Behind a toy robot's smoked visor, something must hide the inside of the head and let only the eyes shine through. It also carries the visor.

Measure from floor, middle plane and shell seam, front −y. The visor's back is an ellipsoid centred at y = 0.5, z = 61.2, with a half width of 23.6 mm and a radius of 21.7 mm. The bezel's opening round it is 39 mm wide and 23 mm high. Along brow and chin it has a ledge 0.8 mm wide, 1 mm behind the visor's back.

Each eye is a ring of four lit segments centred at x = ±9.5, z = 61.6. The lens's segments are 1.2 mm wide on an 11 mm circle, with gaps of 1.1 mm. The lens leaves a 3.7 mm hole at each eye's centre. Screws of 1.7 mm come through these from behind, past shell lugs whose front is at y = −8.6, and reach y = −12.4.

Yearly need: 200,000.

Black ABS, injection moulded, stops stray light and takes thread-forming screws.

The mask is a 1 mm skin. Its front matches the visor's back, and its rear rests on the bezel's ledge. Eight windows, 1.4 mm wide on an 11.2 mm circle, leave 0.1 mm round each lens segment. Bridges of 0.9 mm hold the middle of each eye.

Two bosses, 3.4 mm across at their ends, pass through the lens and reach back to the lugs at y = −8.6. The screws pull the mask onto the ledge through them, so nothing shows in front. Each pilot hole is blind and leaves about 1.5 mm of plastic under the visor. It opens from 1.2 to 1.4 mm toward the rear for draft, and the screw has 3.8 mm in it. Bosses and windows all draw in the same direction, so the mould needs no slides.

The part in FreeCAD (millimetres):

```python
"""Eye mask. Hides the head's inside, and leaves eight windows for the eyes. Its two bosses draw it onto the bezel's ledge."""

import math

import FreeCAD as App
import Part
from FreeCAD import Vector

SIDES = -1, 1
DRAFT, RIB_DRAFT = 1, 0.6  # degrees
LEAN, RIB_LEAN = (math.tan(math.radians(angle)) for angle in (DRAFT, RIB_DRAFT))
GAP = 0.1  # round covers and in seats
FAR = 30  # reaches beyond the shell
HEAD_Z, HEAD_HALF, HEAD_R, HEAD_SET = 61.2, 23.9, 22, 0.5
VISOR = [(0, 73.5), (6.6, 73), (12.7, 71.3), (17.1, 68.2), (19.3, 64), (19.6, 60.5), (18.7, 56.4), (15.9, 52.3), (12.3, 50.6), (8.9, 50.3), (5, 51.1), (2.2, 52.4), (0, 53.2)]
VISOR_RISE = 0.7
VISOR_T = 1
MASK_T = 1
MASK_PILOT_Y = -17.9
MASK_RIM_Y = -10.4
MASK_BACK = VISOR_RISE - VISOR_T - MASK_T
EYE_X, EYE_Z, EYE_D, EYE_W, EYE_BRIDGE = 9.5, 61.6, 11.2, 1.4, 0.9
LUG_Y = -8.6
PILOT = 1.35
BOSS_D = 3.8


def toward(origin, distance, angle):
    return origin[0] + distance * math.cos(math.radians(angle)), origin[1] + distance * math.sin(math.radians(angle))


def bearing(a, b):
    return math.degrees(math.atan2(b[1] - a[1], b[0] - a[0]))


def both(points):
    """An outline from its left half."""
    return [*points, *[(-x, y) for x, y in reversed(points) if x]]


def post(start, end, d, lean=RIB_LEAN):
    """A round post, d across at start, that widens by its draft."""
    way = Vector(*end) - Vector(*start)
    return Part.makeCone(d / 2, d / 2 + lean * way.Length, way.Length, Vector(*start), way)


def block(x, y, z):
    return Part.makeBox(abs(x[1] - x[0]), abs(y[1] - y[0]), abs(z[1] - z[0]), Vector(min(x), min(y), min(z)))


def face(rise):
    """The front of the head, and all surfaces that run parallel to it."""
    center = Vector(0, HEAD_SET, HEAD_Z)
    reach = Vector(HEAD_HALF + rise, 0, 0)
    ellipse = Part.Ellipse(center, HEAD_HALF + rise, HEAD_R + rise)
    arc = Part.ArcOfEllipse(ellipse, 0, math.pi).toShape()
    axis = Part.LineSegment(center - reach, center + reach).toShape()
    return Part.Face(Part.Wire([arc, axis])).revolve(center, Vector(1, 0, 0), 360)


def face_outline(half, grow, y):
    """A face outline at this depth, grown all round. It narrows to the rear by its draft."""
    points, out = both(half), grow + LEAN * (-HEAD_R / 2 - y)
    grown = [toward(p, out, bearing(a, b) + 90) for a, p, b in zip([points[-1], *points], points, [*points[1:], points[0]])]
    spacing = [0.0]
    for p, q in zip(points, [*points[1:], points[0]]):
        spacing.append(spacing[-1] + math.dist(p, q))
    curve = Part.BSplineCurve()
    curve.interpolate(Points=[Vector(x, y, z) for x, z in grown], PeriodicFlag=True, Parameters=spacing)
    return curve.toShape()


def funnel(half, grow=0, to=0):
    """A prism of a face outline, from before the face back to y = to."""
    return Part.makeLoft([Part.Wire([face_outline(half, grow, y)]) for y in (-FAR, to)], True, True)


def eye_segments():
    segments = []
    for s in SIDES:
        x, center, front = s * EYE_X, Vector(s * EYE_X, LUG_Y, EYE_Z), Vector(0, -1, 0)
        ring = Part.makeCylinder(EYE_D / 2, FAR, center, front)
        ring = ring.cut(Part.makeCylinder(EYE_D / 2 - EYE_W, FAR, center, front))
        for w, h in ((EYE_D + 1, EYE_BRIDGE), (EYE_BRIDGE, EYE_D + 1)):
            ring = ring.cut(block((x - w / 2, x + w / 2), (LUG_Y - FAR - 1, LUG_Y + 1), (EYE_Z - h / 2, EYE_Z + h / 2)))
        segments.extend(ring.Solids)
    return segments


room = face(MASK_BACK).fuse(block((-FAR, FAR), (MASK_RIM_Y, 0), (0, 3 * FAR))).removeSplitter()
for s in SIDES:
    room = room.cut(post((s * EYE_X, LUG_Y, EYE_Z), (s * EYE_X, -FAR, EYE_Z), BOSS_D - 0.4))

mask = face(VISOR_RISE - VISOR_T).common(funnel(VISOR, -GAP))
mask = mask.cut(room)
for segment in eye_segments():
    mask = mask.cut(segment)
for s in SIDES:
    mask = mask.cut(post((s * EYE_X, MASK_PILOT_Y, EYE_Z), (s * EYE_X, 0, EYE_Z), PILOT - 0.15))

result = mask.removeSplitter()
Part.show(result)
```
